- Closes the belt chamber on the side of a welding robot's wrist against spatter and dust, IP54. It must come off for belt service.
- Datum: bend axis; x towards the torch, z up, y along the axis. The chamber's milled rim lies at y = −82, with a gasket 1 mm thick when squeezed; the cover lies beyond it.
- Rim outline: tangent arcs round circles (x, z, r) (0, 0, 52), (−310, −198, 300), (−336, 71, 30), (−344, −13, 22), (−254, −5, 30), with a hollow of radius 40 at (−186, −45).
- M4 threads, 10 deep, at (−355, 56), (−353, −16), (−195, 74), (−207, 4), (−28, 47), (−42, −34).
- Inside, a belt reaches y = −97, and its small pulley's flange, 32 mm across, y = −98.9. Its back runs at radius 33.0 round (0, 0) and 15.5 round (−322, 58.5). A screw head at (0, 0) reaches y = −99.2.
- Loads: knocks only. 800 a year.

A flat sheet will not do, because the pulleys stand 16 mm proud of the joint. A plastic dome would suffer from weld spatter. I cast the cover in A356, dome down round a core, and mill only the joint face.

The crown's inside lies at y = −100.6, which clears the turning screw head by 1.4 mm, under a 4 mm wall. The sides round over into the crown, so the cover has no sharp edge to catch on a fixture.

Six bosses carry the screws, each joined to the rim by a rib. They taper for the core. At the belt's outer edge they are 6.4 mm in radius, and the nearest, at (−42, −34), stays 3.4 mm from the belt's back. The heads sit in counterbores at y = −92, so an M4 × 18 screw engages 8 mm of thread and nothing stands out.

CAD program (build123d, mm):

```python
"""Belt cover."""

import math
from collections import namedtuple
from functools import cache
from build123d import *

CLEAR = {3: 3.4, 4: 4.5, 5: 5.5, 6: 6.6, 8: 9, 10: 11, 16: 18}  # ISO 273 medium holes, but M16's is 0.5 wider


def facing(way, x=0, y=0, z=0):
    """A plane through the point whose normal is the named axis."""
    normal = {"+X": (1, 0, 0), "-X": (-1, 0, 0), "+Y": (0, 1, 0), "-Y": (0, -1, 0), "+Z": (0, 0, 1), "-Z": (0, 0, -1)}[way]
    return Plane((x, y, z), x_dir=(0, 1, 0) if "X" in way else (1, 0, 0), z_dir=normal)


def normals(wheels):
    """The outward normal's angle on each straight run of a line drawn taut, anticlockwise, round circles (x, y, r); r < 0 is a hollow."""
    return [math.atan2(b[1] - a[1], b[0] - a[0]) - math.acos((a[2] - b[2]) / math.dist(a[:2], b[:2])) for a, b in zip(wheels, [*wheels[1:], wheels[0]])]


def outline(wheels):
    """That line, as arcs and their tangents."""
    def on(wheel, angle):
        return wheel[0] + wheel[2] * math.cos(angle), wheel[1] + wheel[2] * math.sin(angle)

    runs, edges = normals(wheels), []
    for k, wheel in enumerate(wheels):
        enter, leave = runs[k - 1], runs[k]
        sweep = (leave - enter) % math.tau if wheel[2] > 0 else -((enter - leave) % math.tau)
        edges.append(Edge.make_three_point_arc(on(wheel, enter), on(wheel, enter + sweep / 2), on(wheel, leave)))
        edges.append(Edge.make_line(on(wheel, leave), on(wheels[(k + 1) % len(wheels)], leave)))
    return Wire(edges)


def inset(wheels, by):
    return [(x, y, r - by) for x, y, r in wheels]


def station(axis, at):
    """The plane of a section across that axis; its coordinates are (y, z), (x, z) or (x, y)."""
    return {"X": Plane.YZ.offset(at), "Y": Plane.XZ.offset(-at), "Z": Plane.XY.offset(at)}[axis]


def tapered(axis, rows):
    """A solid that runs straight from section to section; rows are (place, circles)."""
    return Solid.make_loft([station(axis, at) * outline(wheels) for at, wheels in rows], ruled=True)


def drafted(wheels, y0, y1, draft=1.5):
    """A boss along y that narrows from y0 to y1."""
    return tapered("Y", [(y0, wheels), (y1, inset(wheels, abs(y1 - y0) * math.tan(math.radians(draft))))])


def evenly(rows, count):
    """Rows of numbers at even steps, on curves that pass through the given rows and never overshoot them."""
    steps = [math.hypot(b[0] - a[0], max(abs(v - u) for u, v in zip(a[1:], b[1:]))) for a, b in zip(rows, rows[1:])]
    rates = [[(v - u) / h for u, v in zip(a, b)] for a, b, h in zip(rows, rows[1:], steps)]
    slopes = [rates[0], *([2 * p * q / (p + q) if p * q > 0 else 0 for p, q in zip(a, b)] for a, b in zip(rates, rates[1:])), rates[-1]]
    out = []
    for i in range(count):
        s, k = i * sum(steps) / (count - 1), 0
        while k < len(steps) - 1 and s > steps[k]:
            s, k = s - steps[k], k + 1
        t, h = s / steps[k], steps[k]
        out.append([(1 + 2 * t) * (1 - t) ** 2 * a + t * (1 - t) ** 2 * h * p + t * t * (3 - 2 * t) * b + t * t * (t - 1) * h * q
                    for a, b, p, q in zip(rows[k], rows[k + 1], slopes[k], slopes[k + 1])])
    return out


def flowing(axis, rows, section, count=12):
    """A smooth solid through rows (place, sizes...); section turns a row's sizes into circles."""
    return Solid.make_loft([station(axis, at) * outline(section(*sizes)) for at, *sizes in evenly(rows, count)])


def rounded_polygon(points):
    """A face from corners (x, y) or (x, y, radius)."""
    edges, ends = [], []
    for k, (x, y, *radius) in enumerate(points):
        here = Vector(x, y)
        back, ahead = [(Vector(*points[i % len(points)][:2]) - here).normalized() for i in (k - 1, k + 1)]
        half = math.radians(back.get_angle(ahead)) / 2
        cut = radius[0] / math.tan(half) if radius else 0
        middle = here + (back + ahead).normalized() * radius[0] * (1 / math.sin(half) - 1) if radius else None
        ends.append((here + back * cut, middle, here + ahead * cut))
    for (enter, middle, leave), following in zip(ends, [*ends[1:], ends[0]]):
        if middle is not None:
            edges.append(Edge.make_three_point_arc(enter, middle, leave))
        edges.append(Edge.make_line(leave, following[0]))
    return Face(Wire(edges))


def turned(profile, plane=Plane.XY):
    """A solid of revolution about the plane's normal, from corners (radius, height[, corner radius])."""
    half = Plane(plane.origin, x_dir=plane.x_dir, z_dir=-plane.y_dir) * rounded_polygon(profile)
    return Solid.revolve(half, 360, Axis(plane.origin, plane.z_dir))


def seat(steps, plane, above=6):
    """What a cutter takes out below a plane: steps of (diameter, depth[, lead-in]), each narrower than the last."""
    profile, top = [(0, above)], above
    for d, depth, *lead in steps:
        c = lead[0] if lead else 0
        profile += [(d / 2 + c, top), (d / 2, top - c)] if c else [(d / 2, top)]
        profile.append((d / 2, top := -depth))
    return turned([*profile, (0, top)], plane)


Holes = namedtuple("Holes", "plane points d depth thread", defaults=[0])  # drilled down from the plane; thread: (size, pitch, depth)


def drill(*tables):
    """Cuts tables of holes from the part being built."""
    tools = []
    for holes in tables:
        steps = [(holes.d, holes.depth)]
        if holes.thread:
            size, _, depth = holes.thread
            steps = [(size, depth)] + steps * (holes.depth > depth)
        tools += [seat(steps, Plane(place), above=2) for place in places(holes)]
    add(tools, mode=Mode.SUBTRACT)


def places(holes, lift=0):
    return [holes.plane.location * Pos(x, y, lift) for x, y in holes.points]


GASKET = 1
STOCK = 3
ARM_OUT = -82
WRIST_SIDE = [(0, 0, 52), (-310, -198, 300), (-336, 71, 30), (-344, -21, 22), (-252, -13, 30), (-186, -45, -40)]
COVER_SIDE = [*WRIST_SIDE[:3], (-344, -13, 22), (-254, -5, 30), WRIST_SIDE[5]]
COVER_CROWN = [(-4, 0, 18), (-310, -230, 300), (-328, 59, 12), (-330, 10, 11), (-262, 13, 14), (-192, -42, -66)]
COVER_ROWS = [(ARM_OUT + STOCK - GASKET, 0), (-90, 0.02), (-96, 0.09), (-100.5, 0.26), (-103.2, 0.55), (-104.6, 1)]  # y, share of the way to the crown
COVER_ROOM = [(ARM_OUT + 6, 0.15), (-90, 0.17), (-95, 0.24), (-98.7, 0.42), (-100.6, 0.8)]
COVER_POINTS = [(-355, 56), (-353, -16), (-195, 74), (-207, 4), (-28, 47), (-42, -34)]
COVER_SEAT = -92


def between(a, b, share):
    return [tuple(p + (q - p) * share for p, q in zip(u, v)) for u, v in zip(a, b)]


def lugs(side, points, r):
    """A lug from each screw out to the nearest stretch of the rim."""
    ends = [outline(side).closest_points(Vertex(*point, 0))[0] for point in points]
    return [[(*point, r), (end.X, end.Y, r + 0.5)] for point, end in zip(points, ends)]


COVER_FACE = facing("+Y", 0, ARM_OUT - GASKET, 0)
COVER_HOLES = Holes(COVER_FACE, [(x, -z) for x, z in COVER_POINTS], CLEAR[4], 22)
COVER_BORES = Holes(facing("-Y", 0, -105, 0), COVER_POINTS, 8.5, 105 + COVER_SEAT)


def crowned(rows):
    """The belt cover's dome; shares count in steps of the 30 mm between rim and crown."""
    return flowing("Y", [(y, 30 * share) for y, share in rows], lambda way: between(COVER_SIDE, COVER_CROWN, way / 30), 10)


@cache
def belt_cover_room():
    with BuildPart() as room:
        add(crowned(COVER_ROOM))
        add([drafted(lug, -102, ARM_OUT + 8) for lug in lugs(COVER_SIDE, COVER_POINTS, 6.5)], mode=Mode.SUBTRACT)
    return room.part


def on(origin, holes, lift=0):
    return [origin * place for place in places(holes, lift)]


with BuildPart() as cover:
    add(crowned(COVER_ROWS))
    add(belt_cover_room(), mode=Mode.SUBTRACT)
    split(bisect_by=COVER_FACE, keep=Keep.BOTTOM)
    drill(COVER_HOLES)
    drill(COVER_BORES)

result = cover.part
```
